One shaft carries the ratchet and the feed wheel of a hand strap tensioner. Positions are in mm along it from the ratchet's middle, positive toward the far side.

- Side plate, −17 to −13, bore 11.
- Lever hub, −12.5 to 12.5, free to turn: bore 11 up to −6, a slot for the ratchet from −6 to 6, then bore 16.
- Ratchet, ±5.75, hexagon bore 13 across flats.
- Near cheek, 13 to 20, bore 16.
- Base wall from 21.5, with a 25 mm opening whose rim stops the shaft when the tool opens.
- Feed wheel, 35.5 to 52, hexagon bore 18.
- Bronze bush, 52.5 to 61, bore 20.

Overload is 80 Nm from ratchet to wheel, with 13 kN across the wheel. The customer changes the wheel with hand tools, so the shaft must come out toward the far side with the bush left in place. 3,000 a year.

Since the shaft leaves through the bush, every diameter must fall toward the near end: 19.96, 17.8, 15.96 and 10.96 mm. The wheel's hexagon would be 20.7 mm over its corners, so these are left turned to 19.96 mm and pass too.

I turn it from 42CrMo4, mill the hexagons 0.1 mm under their bores, then harden and grind it. The small hexagon is the tightest place in torsion: 5.3 × 80,000 / 12.9³ = 200 MPa. Under the wheel, 13 kN between near cheek and bush bends it with about 114 Nm, or 190 MPa. Hardened 42CrMo4 carries both with a wide margin.

The step to 17.8 mm at 20.5 is a shoulder that stops the shaft against the near cheek. A groove 8 mm in diameter, just outside the side plate, takes an E-clip, so removing one clip frees the shaft. A centre hole in the small end supports it for machining. In a plain 90° cone, 3 mm wide and 1.5 mm deep, a 60° lathe centre would bear only on its point. So I cut the hole with a 1.6 mm centre drill: a 60° cone, 3.35 mm wide, and a pilot that ends 3.5 mm deep. The lathe centre bears on the cone, and its point, 2.9 mm deep, stays free in the pilot. Between pilot and clip groove 3.2 mm of steel remains.

CAD program (OpenSCAD, mm):

```openscad
// Shaft.

$fn = 96;

END_D = 11;
JOURNAL_D = 16;
FAR_JOURNAL_D = 20;
RUNNING = 0.04;
HEX_PLAY = 0.1;
SIDE_PLAY = 0.5;
EDGE = 0.5;
SLOT_HALF = 6;
RATCHET_HALF = 5.75;
PLATE_Y = [-17, -13];
NEAR_CHEEK_Y = [13, 20];
FAR_CHEEK_Y = [54, 61];
WHEEL_Y = [35.5, 52];
BUSH_Y = [52.5, 61];
BOSS_Y = [NEAR_CHEEK_Y[1] + SIDE_PLAY, FAR_CHEEK_Y[0] - SIDE_PLAY];
LARGE_CLIP = [8, 16, 1];
CLIP_PLAY = 0.6;
GROOVE_PLAY = 0.05;
SHAFT_END = -20.5;
// a 60 degree cone and its pilot, cut with a 1.6 centre drill
CENTRE_HOLE = 3.35;
CENTRE_PILOT = 1.6;
CENTRE_DEPTH = 3.5;
// every step passes the bush, so the shaft draws out to change the wheel
RATCHET_HEX = 13;
WHEEL_HEX = 18;
SHAFT_NECK_D = 17.8;
eps = 0.01;

function width(span) = span[1] - span[0];

function near_groove(clip) =
    [PLATE_Y[0] - CLIP_PLAY - clip[2] - GROOVE_PLAY, PLATE_Y[0] - CLIP_PLAY];

// One diameter of a profile, with a chamfer at its first or last edge.
function step(diameter, start, end, first = 0, last = 0) = [
    [diameter - 2 * first, start],
    if (first > 0) [diameter, start + first],
    if (last > 0) [diameter, end - last],
    [diameter - 2 * last, end]
];

SHAFT_GROOVE = near_groove(LARGE_CLIP);
RATCHET_SEAT = [-RATCHET_HALF + 0.2, SLOT_HALF + 0.2];
WHEEL_SEAT = [WHEEL_Y[0] + 0.5, BUSH_Y[0]];
SHAFT_PROFILE = [
    each step(END_D - RUNNING, SHAFT_END, RATCHET_SEAT[0], EDGE),
    each step(JOURNAL_D - RUNNING, RATCHET_SEAT[0], BOSS_Y[0], 1.5),
    [SHAFT_NECK_D, BOSS_Y[0]],
    each step(FAR_JOURNAL_D - RUNNING, WHEEL_SEAT[0], BUSH_Y[1],
              (FAR_JOURNAL_D - RUNNING - SHAFT_NECK_D) / 2, EDGE)
];

// turned body, with the centre hole in its near end
module body() {
    rotate_extrude()
        polygon([
            [0, SHAFT_END + CENTRE_DEPTH],
            [CENTRE_PILOT / 2, SHAFT_END + CENTRE_DEPTH - CENTRE_PILOT / 2 * tan(30)],  // the drill's point
            [CENTRE_PILOT / 2, SHAFT_END + (CENTRE_HOLE - CENTRE_PILOT) / 2 / tan(30)],
            [CENTRE_HOLE / 2, SHAFT_END],
            for (p = SHAFT_PROFILE) [p[0] / 2, p[1]],
            [0, BUSH_Y[1]]
        ]);
}

module clip_groove() {
    translate([0, 0, SHAFT_GROOVE[0]])
        linear_extrude(width(SHAFT_GROOVE))
            difference() {
                circle(d = LARGE_CLIP[1]);
                circle(d = LARGE_CLIP[0]);
            }
}

// everything outside a hexagon, along one seat
module hex_seat(flats, seat) {
    translate([0, 0, seat[0] - eps])
        linear_extrude(width(seat) + eps)
            difference() {
                circle(r = FAR_JOURNAL_D);
                circle(d = (flats - HEX_PLAY) / cos(30), $fn = 6);
            }
}

module shaft() {
    difference() {
        body();

        // clip groove
        clip_groove();

        // hexagonal seats for the ratchet and the wheel
        hex_seat(RATCHET_HEX, RATCHET_SEAT);
        hex_seat(WHEEL_HEX, WHEEL_SEAT);
    }
}

shaft();
```
